A toy excavator truck needs 200,000 turrets a year, turned all round by a child's hand and staying where they are left. The turret sits on a deck post, 4.1 mm across at the foot and 4.0 at its top, 5.75 above the deck, under a screw with a 5 mm washer head; an O-ring of 4 by 1 round the post's foot is to brake it. The boom turns on a slotted spring pin, 2 mm nominal and 12 long, which lies 8.5 behind the post's axis and 15.6 above the deck and is pressed in from the left; the boom's boss is 7.0 wide, its root sweeps 8 mm round the pin, and it may be pushed sideways with 5 N at 56 mm from the pin, while fixed parts on the deck leave a radius of 21 mm about the post.

Two joints decide this piece: a slew that drags and a boom pin that must stay fast. I mould it in ABS as a hollow shell with 1.2 mm walls; two slides form the cabin's windows and the pin's bore.

An 8 mm sleeve runs on the post with 0.2 of play. The seat in its mouth is 5.7 across, so the O-ring, 6 mm outside, is squeezed against the post.

The boom's boss stands between two cheeks, 3 mm thick and 7.2 apart. The trough under it lies 9.3 below the pin, clear of the root's 8 mm sweep. The right bore is blind and stops the pin. A 5 N side push makes 280 N mm, or 29 N on each cheek across 9.6 mm; on 2.4 mm of pin that is 6 MPa.

The counterweight's rear is crowned, so its corners stay within 20.5 mm of the post's axis.

The model, in CadQuery:

```python
"""Turret. The post's axis stands at x = 0, y = 15, and the deck lies at z = 25.7; -y is forward and +x is left."""

import cadquery as cq
import math

WALL = 1.2
DRAFT = 0.7
RELIEF = 0.25
PLAY = 0.2
O_SEAT_D = 5.7
PIVOT_D = 2
PIVOT_L = {"boom": 12}
PIVOT_LEAD = 0.2
DECK_Z = 25.7
SLEW_Y = 15
TURRET_Z = 26
TURRET_TOP = 35.9
CHANNEL_Z = 32
CHANNEL_HALF = 3.5
CHANNEL_R = 2.2
ENGINE = [(TURRET_Z, -16.6, -4.2, 3.6, 17.2, 1), (30.2, -16.5, -4.3, 3.7, 17.1, 1), (35.1, -11.4, -4.9, 6.4, 16.9, 1)]  # foot, foot of the round shoulder, top
WEIGHT = [(TURRET_Z, -15, 15, 15.8, 29, 1.2), (32.2, -14.9, 14.9, 15.9, 28.9, 1.2), (TURRET_TOP, -13.5, 13.5, 19.6, 25.6, 1.2)]
SHOULDER = [(0, 0), (0.3, 0.07), (0.55, 0.2), (0.77, 0.41), (0.92, 0.68), (1, 1)]  # shares of a shoulder's rise and of its set-back
WEIGHT_CROWN, TAIL_LIFT = 1.8, [(26, TURRET_Z), (32, 29)]  # the counterweight's lower edge rises toward the rear
WAIST = [(TURRET_Z, -8, 10, 4.6, 22, 0.5), (CHANNEL_Z, -8, 10, 4.7, 22, 0.5)]
CABIN = [(TURRET_Z, 5.6, 15.4, 2.8, 18.8, 0.7), (34.6, 5.7, 15.3, 2.9, 18.7, 0.7), (35.6, 5.75, 15.25, 3.9, 18.65, 0.7), (46.8, 5.9, 15.1, 6.4, 18.5, 0.7), (47.3, 6.4, 14.6, 7, 18, 0.7)]
CABIN_SCREEN = (7.6, 13.4, 36.4, 45.8)
CABIN_WINDOWS = [[(8.1, 45.6), (12, 45.6), (11.6, 36.2), (5.4, 36.2)], [(14.6, 45.6), (17.4, 45.6), (17.4, 38.8), (14.6, 38.8)]]
CABIN_DOOR, WEIGHT_PANEL = (4.6, 12.4, 28.4, 34.6), (21.4, 27.4, 28, 32)
CABIN_ROOF = (7.6, 13.4, 8.4, 16.6)
RING_D = 8
RING_TOP = 34.2
WELL_D = 5.6
WELL_Z = 31.2
POST_D = 4
POST_TOP, O_SEAT_H = WELL_Z + 0.25, 1.3  # slew post
LIFT_Y, LIFT_Z, CHEEK_T, CHEEK_R, CHEEK_FLARE = 23.5, 41.3, 3, 2.6, 0.4
CHEEK_FACE = CHANNEL_HALF + 0.1
CHEEK_OUT = CHEEK_FACE + CHEEK_T


def level(sketch, z):
    """The outer wire of a sketch, raised to a height."""
    (face,) = sketch
    return face.translate(cq.Vector(0, 0, z)).outerWire()


def plan(z, x0, x1, y0, y1, r):
    """A level rectangle."""
    s = (
        cq.Sketch()
        .rect(x1 - x0, y1 - y0)
        .vertices()
        .fillet(r)
        .moved(cq.Location(((x0 + x1) / 2, (y0 + y1) / 2, 0)))
        .clean()
    )
    return level(s, z)


def outline(points, r=0, corners=None):
    """A polygon, with all or the selected corners rounded."""
    s = cq.Sketch().polygon([*points, points[0]])
    return s.vertices(corners).fillet(r) if r else s


def rect(a0, a1, b0, b1):
    return [(a0, b0), (a1, b0), (a1, b1), (a0, b1)]


def side(x):
    """The plane at x, with y and z as its coordinates."""
    return cq.Workplane("YZ", origin=(x, 0, 0))


def crowned(z, x0, x1, y0, y1, r):
    """A level rectangle whose rear side bulges."""
    wire = (
        cq.Workplane("XY")
        .moveTo(x1, y1)
        .threePointArc(((x0 + x1) / 2, y1 + WEIGHT_CROWN), (x0, y1))
        .lineTo(x0, y0)
        .lineTo(x1, y0)
        .close()
        .val()
    )
    return level(cq.Sketch().face(wire).vertices().fillet(r), z)


def loft(sections, ruled=False):
    return cq.Workplane(obj=cq.Solid.makeLoft(sections, ruled))


def under_tail():
    """All that lies below the turret's lower edge."""
    (y0, z0), (y1, z1) = TAIL_LIFT
    points = [(-60, 0), (-60, z0), (y0, z0), (y1, z1), (60, z1), (60, 0)]
    return side(0).polyline(points).close().extrude(50, both=True)


def turret_form(inset=0.0):
    def shrunk(row, by, down):
        z, x0, x1, y0, y1, r = row
        return z - down, x0 + by, x1 - by, y0 + by, y1 - by, 0.3 if inset else r

    parts = []
    # counterweight and engine housing: drafted walls under round shoulders
    for shape, (foot, knee, top) in ((crowned, WEIGHT), (plan, ENGINE)):
        foot, knee, top = shrunk(foot, inset, 2 * bool(inset)), shrunk(knee, inset, inset / 6), shrunk(top, inset * 0.7, inset)
        parts.append(loft([shape(*foot), shape(*knee)]))
        parts.append(loft([shape(knee[0] + (top[0] - knee[0]) * rise, *(a + (b - a) * back for a, b in zip(knee[1:], top[1:]))) for rise, back in SHOULDER]))
    for rows in (WAIST, CABIN[:-1] if inset else CABIN):
        drops = [2 * bool(inset), *[inset / 2] * (len(rows) - 2), inset * 0.8]
        parts.append(loft([plan(*shrunk(row, inset, down)) for row, down in zip(rows, drops)], ruled=True))
    form = parts[0]
    for part in parts[1:]:
        form = form.union(part)
    w, z = CHANNEL_HALF + inset, CHANNEL_Z - inset
    flare = 0.06 - 0.12 * bool(inset)
    channel = outline([(-w, z), (w, z), (w + flare, z + 6), (-w - flare, z + 6)], CHANNEL_R + inset, "<Y")
    return form.cut(cq.Workplane("XZ", origin=(0, 32, 0)).placeSketch(channel).extrude(17))


def tapered(z, d, height, taper):
    """A cone on the post's axis, of diameter d at z, that narrows upward or, with a negative height, downward."""
    h = abs(height)
    return cq.Workplane(obj=cq.Solid.makeCone(
        d / 2, d / 2 - h * math.tan(math.radians(taper)), h,
        cq.Vector(0, SLEW_Y, z), cq.Vector(0, 0, math.copysign(1, height)),
    ))


def pivot_bore(centre, kind, outer, reach=1):
    """The seats of a pivot pin in two cheeks, along x; the pin comes from the left."""
    r, end = PIVOT_D / 2, -PIVOT_L[kind] / 2 - 0.05
    points = [(end, 0), (end, r), (outer - PIVOT_LEAD, r), (outer + 0.1, r + PIVOT_LEAD), (outer + reach, r + PIVOT_LEAD), (outer + reach, 0)]
    return cq.Workplane("XY", origin=(0, *centre)).polyline(points).close().revolve(360, (0, 0), (1, 0))


body = turret_form()

# cabin windows, door and roof panel, and the panel behind the cabin
x0, x1, z0, z1 = CABIN_SCREEN
(low_z, _, _, low_y, *_), (high_z, _, cabin_x, high_y, *_) = CABIN[2:4]


def slope(z):
    return low_y + (high_y - low_y) * (z - low_z) / (high_z - low_z) + RELIEF


body = body.cut(side(x0).polyline([(slope(z0), z0), (slope(z1), z1), (0, z1), (0, z0)]).close().extrude(x1 - x0))
for window in CABIN_WINDOWS:
    body = body.cut(side(cabin_x - 0.15).placeSketch(outline(window, 0.4)).extrude(1))
body = (
    body.union(side(cabin_x).placeSketch(outline(rect(*CABIN_DOOR), 0.5)).extrude(0.45))
    .union(side(WEIGHT[1][2] - 0.2).placeSketch(outline(rect(*WEIGHT_PANEL), 0.6)).extrude(0.65))
    .union(cq.Workplane("XY", origin=(0, 0, CABIN[-1][0])).placeSketch(outline(rect(*CABIN_ROOF), 0.6)).extrude(RELIEF, taper=25))
    .cut(turret_form(WALL))
    .cut(under_tail())
)

# slew bearing: a ring round the screw's well, and a sleeve on the body's post, with a seat for the O-ring in its mouth
deck = cq.Vector(0, SLEW_Y, DECK_Z)
body = (
    body.union(cq.Workplane("XY", origin=(0, SLEW_Y, WELL_Z - WALL)).circle(RING_D / 2).extrude(CHANNEL_Z - WELL_Z + WALL))
    .union(tapered(CHANNEL_Z, RING_D, RING_TOP - CHANNEL_Z, 5))
    .union(tapered(WELL_Z - WALL, RING_D, DECK_Z - WELL_Z + WALL, DRAFT))
    .cut(tapered(RING_TOP, WELL_D, WELL_Z - RING_TOP, 1))
    .cut(cq.Workplane(obj=cq.Solid.makeCone((POST_D + PLAY) / 2 + 0.05, (POST_D + PLAY) / 2, POST_TOP - DECK_Z, deck)))
    .cut(cq.Workplane(obj=cq.Solid.makeCylinder(O_SEAT_D / 2, O_SEAT_H, deck)))
    .cut(cq.Workplane(obj=cq.Solid.makeCone(O_SEAT_D / 2 + 0.2, O_SEAT_D / 2, 0.3, deck)))
)

# cheeks for the boom's pin
cheek_side = outline(
    [
        (LIFT_Y - CHEEK_R - CHEEK_FLARE, TURRET_TOP - 0.6),
        (LIFT_Y + CHEEK_R + CHEEK_FLARE, TURRET_TOP - 0.6),
        (LIFT_Y + CHEEK_R, LIFT_Z + CHEEK_R),
        (LIFT_Y - CHEEK_R, LIFT_Z + CHEEK_R),
    ],
    2,
    ">Y",
)
cheek_draft = (
    cq.Workplane("XY", origin=(0, 0, TURRET_TOP - 0.6))
    .placeSketch(outline(rect(CHANNEL_HALF + 0.04, CHANNEL_HALF + CHEEK_T + 0.2, 15, 35)))
    .extrude(10, taper=0.6)
)
cheek = (
    side(CHANNEL_HALF)
    .placeSketch(cheek_side)
    .extrude(CHEEK_T + 0.3)
    .intersect(cheek_draft)
    .faces(">X")
    .edges("not <Z")
    .fillet(0.6)
)
body = (
    body.union(cheek)
    .union(cheek.mirror("YZ"))
    .cut(pivot_bore((LIFT_Y, LIFT_Z), "boom", CHEEK_OUT))
)

result = body
```
